This part holds one wheel gearmotor of a six-wheeled robot and ties it to the side plate. Distances run outward along the axle from the robot's middle plane.

- Gearmotor: 36 mm across, 89.3 long, front face at 102. Boss 22 mm, up to 0.2 under, 1.3 high; four M3 threads on a 28 mm circle. Peak torque 1.7 N m.
- Side plate: inner face at 110, 4 mm thick, with a 34.1 mm hole.
- Bearing cap, outside the plate: its 33.95 mm spigot reaches in to 107. Its four M3 screws, on a 41 mm circle, reach in to 105. It must line up with the motor's shaft.
- Inboard: a 39.95 mm sleeve that ends at 40 and joins this part to its opposite number.

A knock on the wheel brings 64 N m of bending at the plate. Six go into each robot, so weight matters, and the motor needs air. Twelve a year.

Shaft and cap must share an axis, so the housing is turned from 6061-T6, with the motor's seat and the cap's 34 mm pilot bored in one chucking. The seat is bored 0.02 mm over the boss of the motor that goes in it, because bosses vary by 0.2.

The body is 48 mm across and 78 long, from 32 to the plate. A 3 mm wall carries the motor's four screws. The outer end has M3 threads 6 mm deep for the cap's screws. The inner end overlaps the sleeve by 8 mm and grips it with two M4 set screws, a quarter turn apart.

Round the motor the 40 mm bore opens to 45.6, which leaves a 1.2 mm wall and saves about 44 g. Four windows, 13 x 40 mm, let air in. Across them the section modulus is about 1,290 mm³, so 64 N m gives 50 MPa.

CAD program (CadQuery, mm):

```python
"""Motor housing. Its z runs outward along the axle from its inner end, which lies 32 from the robot's middle plane."""

from math import cos, radians, sin
import cadquery as cq


def polar(r, angle, centre=(0, 0)):
    return centre[0] + r * cos(radians(angle)), centre[1] + r * sin(radians(angle))


def bolt_circle(d, start=45, count=4):
    return [polar(d / 2, start + 360 * k / count) for k in range(count)]


PLATE = 4
PITCH = {3: 0.5}
CLEAR = {3: 3.4}
TAP_RUN_OUT = 4  # pitches of drilled hole under a thread
LEAD_IN = 0.4
SLIP = 0.02  # added to the boss's diameter for the motor's seat
MOTOR_BOSS_D = 22
MOTOR_SEAT_D, MOTOR_SEAT_LEAD = MOTOR_BOSS_D + SLIP, 0.3  # a boss may be 0.2 under size: each seat is bored to suit its motor, which lines the shaft up with the bearing cap
MOTOR_HOLES = bolt_circle(28)
MOTOR_FACE = 102
CAP_SEAT = 114
VENT, VENT_AT = 3, 4.8  # in each housing, beyond the motor wall
MOTOR_WALL, RELIEF_WALL, RELIEF_START, RELIEF_END = 3, 1.2, 9, 2  # the housings are recessed round the motor
CAP_PILOT = 34
CAP_HOLES, CAP_THREAD = bolt_circle(41), 6
LIFTER_HALF = CAP_SEAT - PLATE
HOUSING_D = 48
HOUSING_START = 32
SLEEVE_D = 40
HOUSING_L, HOUSING_WALL = LIFTER_HALF - HOUSING_START, MOTOR_FACE - HOUSING_START
WINDOW_W, WINDOW_L, WINDOW_CORNER, WINDOW_AT = 13, 40, 4.5, 36
HOUSING_SET, HOUSING_SETS, HOUSING_SEAM, SEAM_W, SEAM_DEPTH = 4.5, (0, 90), 7.5, 1, 0.4  # two set screws, and a groove beside them


def turned(outside, inside):
    """A turned piece, from (diameter, z) rows."""
    points = [(d / 2, z) for d, z in (*outside, *inside[::-1])]
    return cq.Workplane("XZ").polyline(points).close().revolve(360, (0, 0), (0, 1))


def ring_groove(d, outside, z, width):
    """Rows of a square groove round a turned piece, down to a diameter d."""
    return [(outside, z), (d, z), (d, z + width), (outside, z + width)]


def housing_relief(bore, outside, wall):
    wide = outside - 2 * RELIEF_WALL
    return [(bore, RELIEF_START), (wide, RELIEF_START), (wide, wall - RELIEF_END), (bore, wall - RELIEF_END)]


def housing_inside(bore, start, wall, end, relief):
    """Rows from the motor's room, through the wall that it is screwed to, to the pilot of the bearing cap."""
    return [(bore + 0.6, start), (bore, start + 0.3), *relief, (bore, wall), (MOTOR_SEAT_D + 2 * MOTOR_SEAT_LEAD, wall), (MOTOR_SEAT_D, wall + MOTOR_SEAT_LEAD), (MOTOR_SEAT_D, wall + MOTOR_WALL),
            (CAP_PILOT, wall + MOTOR_WALL), (CAP_PILOT, end - LEAD_IN), (CAP_PILOT + 2 * LEAD_IN, end)]


HOUSING_OUTSIDE = [
    (HOUSING_D - 1, 0),
    (HOUSING_D, 0.5),
    *ring_groove(HOUSING_D - 2 * SEAM_DEPTH, HOUSING_D, HOUSING_SEAM, SEAM_W),
    (HOUSING_D, HOUSING_L - 0.5),
    (HOUSING_D - 1, HOUSING_L),
]
HOUSING_RELIEF = housing_relief(SLEEVE_D, HOUSING_D, HOUSING_WALL)
HOUSING_INSIDE = housing_inside(SLEEVE_D, 0, HOUSING_WALL, HOUSING_L, HOUSING_RELIEF)

housing = turned(HOUSING_OUTSIDE, HOUSING_INSIDE)

# windows and vents, right across the housing
window = cq.Sketch().rect(WINDOW_W, WINDOW_L).vertices().fillet(WINDOW_CORNER)
for plane in ("XZ", "YZ"):
    housing = housing.cut(
        cq.Workplane(plane, origin=(0, 0, WINDOW_AT)).placeSketch(window).extrude(HOUSING_D, both=True)
    ).cut(
        cq.Workplane(plane, origin=(0, 0, HOUSING_WALL + VENT_AT)).circle(VENT / 2).extrude(HOUSING_D, both=True)
    )

# motor screws
housing = (
    housing.copyWorkplane(cq.Workplane("XY", origin=(0, 0, HOUSING_WALL + MOTOR_WALL)))
    .pushPoints(MOTOR_HOLES)
    .hole(CLEAR[3], MOTOR_WALL)
)

# tapped holes for the bearing cap
housing = (
    housing.copyWorkplane(cq.Workplane("XY", origin=(0, 0, HOUSING_L)))
    .pushPoints(CAP_HOLES)
    .hole(3, CAP_THREAD)
    .pushPoints(CAP_HOLES)
    .hole(3 - PITCH[3], CAP_THREAD + TAP_RUN_OUT * PITCH[3])
)

# set screws, each through one side
set_hole = cq.Workplane("YZ", origin=(0, 0, HOUSING_SET)).circle(4 / 2).extrude(HOUSING_D)
for a in HOUSING_SETS:
    housing = housing.cut(set_hole.rotate((0, 0, 0), (0, 0, 1), a))

result = housing
```
